On a fingerless cloth glove, the edge between two neighbouring fingers gets pulled each time the hand goes in. We want a small reinforcement sewn there, on the outside. The two finger tubes have a radius of 12 mm and stand about 22 mm apart. The valley between them is 2.5 mm deep and runs 24 mm down from the glove's open edge. The piece starts at that edge and must touch both fingers. The fingers still have to spread, and nothing hard may press on the skin. The glove is sewn from 1.5 mm foam cloth faced with jersey. Each glove has three such places, which makes 60,000 pieces a year.

A strip 9 mm wide spans the bottom of the valley and rests on the flanks of both fingers. It is 18 mm long, so it ends inside the 24 mm valley.

A slot 3 mm wide and 12 mm long, which starts 3 mm in from the glove's edge, leaves two 3 mm legs. Each leg is sewn to its own finger. The legs can part as the fingers spread, while the far end ties them together deeper in the valley. That end is rounded outside, and the slot at both its ends, so neither has a corner to lift or tear from.

A slot open at the edge would leave 3 mm of the glove's edge bare at the bottom of the valley, just where it is pulled, and the glove's own cloth would take the whole load there. Starting the slot further in leaves a 3 mm bar across the valley at the edge. The piece is cut with the jersey's stretch along this bar, so that the fingers can still spread.

It is cut from the same 1.5 mm foam cloth as the glove, in a lighter colour, which is soft on the hand and sews like the rest. The outline is flat, so one stroke of a steel-rule die makes it, with no forming.

The part in build123d (millimetres):

```python
"""Gusset. A slotted patch for the valley between two fingers; x runs from the glove's open edge down the valley, and the jersey stretches along y."""

from build123d import *

CLOTH = 1.5
GUSSET_LONG, GUSSET_WIDE, GUSSET_SLOT, GUSSET_BAR = 18, 9, 3, 3  # the bar lies across the valley at the glove's edge


def flat(corners):
    """An outline from its corners, anticlockwise; a third figure rounds the corner."""
    with BuildSketch() as outline:
        Polygon(*[c[:2] for c in corners], align=None)
        for x, y, radius in (c for c in corners if len(c) == 3):
            fillet(outline.vertices().sort_by_distance((x, y, 0))[0], radius)
    return outline.sketch


def gusset_corners():
    outer = GUSSET_WIDE / 2
    side = [(GUSSET_LONG, outer, outer - 0.1), (0, outer)]
    return side + [(x, -y, *radius) for x, y, *radius in side[::-1]]


def slot_corners():
    outer, inner = GUSSET_WIDE / 2, GUSSET_SLOT / 2
    side = [(GUSSET_LONG - outer + inner, inner, inner - 0.1), (GUSSET_BAR, inner, inner - 0.1)]
    return side + [(x, -y, radius) for x, y, radius in side[::-1]]


with BuildPart() as gusset:
    extrude(flat(gusset_corners()), CLOTH)
    extrude(flat(slot_corners()), CLOTH, mode=Mode.SUBTRACT)

result = gusset.part
```
